Customers connect 8 mm hose to a chiller through loose hose tails. This part pulls a tail against its port and can be undone again. Distances are from the port's end face, positive toward the hose.
- Port: male M16x1. A lock nut on the same thread has its outer face at -9 mm.
- Tail: a collar of 14.6 mm diameter from 0 to 2.5 mm, then a 10 mm neck up to 8 mm, then barbs of 9.4 mm. The part must slip on over the barbs.
- An O-ring in the port's face seals once collar and port touch. It lies in a 12.6 mm recess and sees 0.35 bar.
- A 22 mm spanner should fit.
- Cold water or glycol may drip on it, and it is handled often.
- Each chiller has two, so 4,000 a year.

The seal closes only when the tail's collar meets the port, so nothing else may touch first. That sets the nut's inside.

It starts 8 mm behind the port's face, 1 mm clear of the lock nut. The M16x1 thread is 8.5 mm deep, 0.5 mm more than the port enters. Behind it a 15 mm bore gives the tap room to run out and takes the 14.6 mm collar. A lip 2.5 mm thick then pulls on the collar. Its 10.3 mm hole passes the 9.4 mm barbs and sits close round the 10 mm neck.

The load is small: 0.035 N/mm² on 125 mm² is 4.4 N, plus the squeeze of the O-ring. The sizes come from the fit, not from strength.

The nut is turned from hexagon bar of 303 stainless, 22 mm across flats, so the spanner's faces need no milling. The grade cuts freely and is passivated against drips. Both ends are chamfered at the corners for the hand.

CAD program (build123d, mm):

```python
"""Union nut. z = 0 is its open, threaded end, 8 mm behind the port's end face; the hose lies toward -Z."""

from build123d import *

PORT_THREAD = 16
PORT_HEX = 22
UNION_L, UNION_LIP, UNION_TAP, UNION_HOLE = 13, 2.5, 8.5, 10.3


def turned(*profile):
    """A round body from its outline of (radius, z), end to end."""
    with BuildPart() as body:
        with BuildSketch(Plane.XZ):
            Polygon((0, profile[0][1]), *profile, (0, profile[-1][1]), align=None)
        revolve(axis=Axis.Z)
    return body.part


with BuildPart() as nut:
    with BuildSketch():
        RegularPolygon(PORT_HEX / 2, 6, major_radius=False)
    extrude(amount=-UNION_L)
    add(turned((PORT_HEX / 2 - 0.2, -UNION_L), (PORT_HEX / 2 + 2, 2.2 - UNION_L), (PORT_HEX / 2 + 2, -2.2), (PORT_HEX / 2 - 0.2, 0)), mode=Mode.INTERSECT)
    CounterBoreHole(UNION_HOLE / 2, PORT_THREAD / 2 - 0.5, UNION_L - UNION_LIP)
    Hole(PORT_THREAD / 2, UNION_TAP)  # M16 x 1

result = nut.part
```
